Each of these supports hangs one gearmotor and its wheel under the deck of a small balancing robot, 6,000 a year, and the same piece must serve left and right. Measured from the motor axis at the gearbox face, the face is 36.6 mm across with six M3 threads on a 31 mm circle, two of them level with the axis, and a 12 mm boss stands 6 mm out of it, 7 mm below the axis; the deck's underside lies 28 mm above, with M3 screws 6.5 and 30.5 mm inboard at ±15 mm across, and on one side of the robot M3 stand-offs come through 11.5 mm inboard at ±18.2 mm. The floor is 40.5 mm below the axis and 15 mm of that must stay clear, the tyre starts 10.5 mm outboard, and the wheel pushes up with 50 N at 23.6 mm outboard.

The wheel bends the upright leg with 50 × 23.6 = 1,180 N mm. The upper screw holes and the end of the boss slot leave 27 mm of the 40 mm width, so 1.5 mm S235 sees up to 115 MPa. A 1 mm sheet could reach 259 MPa, above its 235 MPa yield.

At 6,000 a year an L-shape is pierced and blanked from strip, bent once at 1.5 mm inside radius, and painted. The leg's lower end is rounded at 20 mm radius and stops 19 mm below the axis, which leaves 21.5 mm over the floor. A slot 13 mm wide clears the 12 mm boss, and all screw holes are 3.4 mm.

The foot is 39 mm long over the bend, so it reaches past the inner deck screws. A 3.4 mm notch in each edge frees the stand-offs. Both pieces have the notches, so one tool makes both sides.

The model, in CadQuery:

```python
"""Bracket. The leg lies on z = 0 about the motor's axis; the foot points to -z."""

import cadquery as cq

HEIGHT = 70.5
TYRE_D = 65
TREAD = 1
AXLE_Z = TYRE_D / 2 + TREAD
OFFSET = 7  # the output shaft lies this far under the motor's axis
MOTOR_Z = AXLE_Z + OFFSET
FACE_X = 55.5  # gearbox face
M3_CLEAR = 3.4
DECK_T = 2
OVER_FOOT_AT = (-44, 18.2)  # this pair of board holes lies over the left bracket's foot
FOOT_HOLE_X, FOOT_PITCH = 37, (24, 30)
BRACKET_T, BRACKET_W, BRACKET_H, FOOT_L, FOOT_R, BEND_R = 1.5, 40, 47, 39, 3, 1.5
BRACKET_TOP = HEIGHT - DECK_T - MOTOR_Z
SLEEVE_SLOT_W = 13
NOTCH_FROM_LEG, NOTCH_R = FACE_X + OVER_FOOT_AT[0], 0.8  # a notch in each edge of the foot lets an M3 stand-off through the deck
MOUNT_PCD, MOUNT_N = 31, 6  # face of a 37 mm gearmotor: 6 x M3 on 31

bend_y, round_y = BRACKET_TOP - BRACKET_T - BEND_R, BRACKET_TOP - BRACKET_H + BRACKET_W / 2

leg = (
    cq.Workplane("XY")
    .moveTo(-BRACKET_W / 2, bend_y)
    .lineTo(-BRACKET_W / 2, round_y)
    .threePointArc((0, round_y - BRACKET_W / 2), (BRACKET_W / 2, round_y))
    .lineTo(BRACKET_W / 2, bend_y)
    .close()
    .extrude(BRACKET_T)
    .pushPoints([(0, 0)])
    .slot2D(2 * OFFSET + SLEEVE_SLOT_W, SLEEVE_SLOT_W, 90)
    .cutBlind(BRACKET_T)
    .polarArray(MOUNT_PCD / 2, 0, 360, MOUNT_N)
    .circle(M3_CLEAR / 2)
    .cutBlind(BRACKET_T)
)

bend = (
    cq.Workplane("XZ", origin=(0, bend_y, 0))
    .rect(BRACKET_W, BRACKET_T, centered=(True, False))
    .revolve(90, (0, -BEND_R, 0), (-1, -BEND_R, 0))
)

foot = (
    cq.Workplane("XZ", origin=(0, BRACKET_TOP, 0))
    .moveTo(0, BRACKET_T - FOOT_L)
    .rect(BRACKET_W, FOOT_L - BRACKET_T - BEND_R, centered=(True, False))
    .extrude(BRACKET_T)
    .edges("|Y and <Z")
    .fillet(FOOT_R)
    .pushPoints([(s * BRACKET_W / 2, -NOTCH_FROM_LEG) for s in (1, -1)])
    .slot2D(BRACKET_W - 2 * OVER_FOOT_AT[1] + M3_CLEAR, M3_CLEAR)
    .cutBlind(BRACKET_T)
    .edges("|Y")
    .filter(
        lambda e: abs(e.Center().x) > BRACKET_W / 2 - 0.01
        and abs(e.Center().z + NOTCH_FROM_LEG) < M3_CLEAR
    )
    .fillet(NOTCH_R)
    .center(0, FOOT_HOLE_X - FACE_X)
    .rarray(FOOT_PITCH[1], FOOT_PITCH[0], 2, 2)
    .circle(M3_CLEAR / 2)
    .cutBlind(BRACKET_T)
)

result = leg.union(bend).union(foot)
```
